A racer's left heel must be kept off the motorcycle's swingarm. Taking the lower frame bolt at the frame's face as datum (rearward, up), the guard fixes to two lugs with M6 threads at 70.9, 81.1 and 118.8, 55.2 mm, their faces 8 mm outboard, and must screen the area back to about 190, 115 mm. The boot rubs along it and can press 100 N inward at 138, 92 mm; it lives in rain and sun, and we need 300 a year.

The heel presses about 41 mm from the line through the two screws, so the guard must pass 100 N x 41 mm = 4.1 Nm into its ears. It also needs an edge that a boot can slide over.

Milled 7075-T6 gives both without a press tool. The blade is 7 mm deep overall with a 4 mm radius round its outer edge. Its back is hollowed by 3 mm inside a 4 mm rim, which leaves a 4 mm wall; a shallow recess in the outer face brings this down to 2.5 mm. The rim keeps the thinner middle stiff.

The ears are flat and 3 mm thick, with 6.6 mm holes, and the blade is scooped away round them so that the screws' washers have flat seats. It is anodised black all over.

CAD program (FreeCAD, mm):

```python
"""Left guard: x rearward and y up from the lower frame bolt, z outward from the lugs' faces, 8 mm outboard of the frame's face."""

from math import acos, atan2, copysign, cos, degrees, hypot, pi, sin
import FreeCAD as App
import Part
from FreeCAD import Vector


def along(start, end):
    """A place at start whose x axis points at end."""
    return App.Placement(start, App.Rotation(Vector(0, 0, 1), degrees(atan2(end.y - start.y, end.x - start.x))))


def circle(at, r):
    return at.x, at.y, r


M6_CLEAR = 6.6
UPPER = Vector(38, 75, 0)
PEG = Vector(138, 21, 0)
BOSS_R = 10
ARM_W = 16
UPPER_ARM = along(UPPER, PEG) * App.Placement(Vector(0, BOSS_R - ARM_W / 2, 0), App.Rotation())
LUG_H = 19
LUGS = [UPPER_ARM.multVec(Vector(s, LUG_H, 0)) for s in (26, 80.5)]
EAR_R, EAR_T, GUARD_ROLL, DISH_R, RECESS_DEPTH = 8, 3, 4, 7.5, 1.5  # left
GUARD_H = EAR_T + GUARD_ROLL
HOLLOW_DEPTH, HOLLOW_RIM, HOLLOW_R = 3, 4, 2.286  # in its inboard face
LEFT_TIP = (200.5, 121.5, 10)
BLADE = [(139, 57.5, -10), (151, 79, 14), (76, 194, 150), LEFT_TIP, (204, -169.5, 300), (93, 85, 25), (74.5, 93.5, 5)]
LEFT_GUARD = [circle(LUGS[0], EAR_R), (79, 67, -6), (104, 54, -6), circle(LUGS[1], EAR_R), *BLADE]
PAN = [circle(LUGS[0], -DISH_R), (83.5, 77.5, 5), (109, 64.5, 5), circle(LUGS[1], -DISH_R), (126, 66.5, 5), *BLADE]
RECESS = [(92, 90.5, 5), (119, 76.5, 5), (138, 59, -20), (149, 84, 5), (178.5, 110.5, 5), (163.5, 14, 100)]
HOLLOW = [(84, 96, 9), (88, 84, 8), (114, 71, 8), *BLADE[:-2]]


def belt(z, circles, inset=0):
    """The outline of a belt that runs anticlockwise round circles (x, y, r)."""
    outs = []
    for (x0, y0, r0), (x1, y1, r1) in zip(circles, circles[1:] + circles[:1]):
        outs.append(atan2(y1 - y0, x1 - x0) - acos((r0 - r1) / hypot(x1 - x0, y1 - y0)))
    arcs = []
    for (x, y, r), before, after in zip(circles, outs[-1:] + outs[:-1], outs):
        turn = (after - before) % copysign(2 * pi, r)  # clockwise where r < 0
        angles = (before, before + turn / 2, after)
        arcs.append([Vector(x + (r - inset) * cos(a), y + (r - inset) * sin(a), z) for a in angles])
    edges = []
    for arc, following in zip(arcs, arcs[1:] + arcs[:1]):
        edges.append(Part.Arc(*arc).toShape())
        edges.append(Part.LineSegment(arc[-1], following[0]).toShape())
    return Part.Wire(edges)


def prism(outline, height):
    return Part.Face(outline).extrude(Vector(0, 0, height))


def round_top(solid, r):
    """The solid with all edges of its top face filleted."""
    top = max(solid.Faces, key=lambda face: face.CenterOfMass.z)
    return solid.makeFillet(r, top.Edges)


pan = round_top(prism(belt(0, PAN), GUARD_H), GUARD_ROLL)
ears = prism(belt(0, LEFT_GUARD), EAR_T)

recess_floor = belt(GUARD_H - RECESS_DEPTH, RECESS, RECESS_DEPTH)
recess = Part.makeLoft([recess_floor, belt(GUARD_H + 1, RECESS, -1)], True, True)

# What a round-nosed cutter takes out, up from z = 0
hollow = round_top(prism(belt(-HOLLOW_R, HOLLOW, HOLLOW_RIM), HOLLOW_DEPTH + HOLLOW_R), HOLLOW_R)

holes = [Part.makeCylinder(M6_CLEAR / 2, 2 * GUARD_H, lug - Vector(0, 0, GUARD_H)) for lug in LUGS]

result = pan.fuse(ears).removeSplitter().cut(recess).cut(hollow)
for hole in holes:
    result = result.cut(hole)
result = result.removeSplitter()
Part.show(result)
```
